- This part bolts the tilting tub of a meat mixer in two positions, upright and tipped by 90 degrees.
- The tub carries a plate 6.35 mm thick with an 80 mm outer radius about the pivot. It has two notches, 18.3 mm wide and 17 deep.
- The bolt runs toward the pivot between two rails 18 mm apart, which reach from 83 to 123 mm from the pivot, on the inside of a 3 mm stand plate. That plate's inner face is 9 mm from the tub's wall; the tub floats 0.5 mm each way.
- An M6 stud comes through a slot in the plate to move and clamp it. The stud stands 81 mm from the pivot when shut and 99 when open.
- It should find the notch with the tub 3 degrees off.
- Worst load: 75 N m on the tub, about 1 kN at the notch.
- Fat, salt and wet hands; 2,000 a year.

A flat bar is enough, so it is laser-cut from 6.35 mm 304, tumbled and tapped M6 right through for the stud.

The thickness leaves 2.65 mm to the tub's wall and overlaps the notched plate by 3.7 mm. At 1 kN, over the 7 mm of full-width nose in the notch, that is about 40 MPa.

The bar is 17.5 mm wide, which gives 0.5 mm of play between the rails and 0.8 in the notch. Its nose reaches 17 mm past the stud. Shut, it stops 1 mm short of the notch's floor; open, it clears the plate's edge by 2 mm.

The last 9 mm taper to 9.5 mm wide. The tip can then be 4.4 mm off centre and still enter, which at 80 mm radius is 3 degrees. The tail runs 26 mm behind the stud, so that 24 mm of the bar is still between the rails when shut.

The model, in CadQuery:

```python
"""Lock slider. Its tapered nose runs toward the pivot, into a notch of the tub's plate.

The origin is on the stud's axis, not at the pivot; +X points to the pivot, 81 mm away when shut.
"""

import cadquery as cq

LOCK_T = 6.35
BREAK = 0.5
M6 = 6
SLIDER_W = 17.5
SLIDER_TAIL = 26
SLIDER_NOSE = 17
SLIDER_LEAD = (9, 4)


def slider(*nose):
    """A bar along X with the given nose, tapped for the M6 stud."""
    return (
        cq.Workplane("XY")
        .polyline([(-SLIDER_TAIL, SLIDER_W / 2), (-SLIDER_TAIL, -SLIDER_W / 2), *nose])
        .close()
        .extrude(LOCK_T)
        .edges("|Z")
        .fillet(BREAK)
        .faces(">Z")
        .workplane(origin=(0, 0, 0))
        .hole(M6)
    )


half, (lead_l, lead_w) = SLIDER_W / 2, SLIDER_LEAD
edge = [(SLIDER_NOSE, half - lead_w), (SLIDER_NOSE - lead_l, half)]

result = slider(*[(x, -y) for x, y in reversed(edge)], *edge)
```
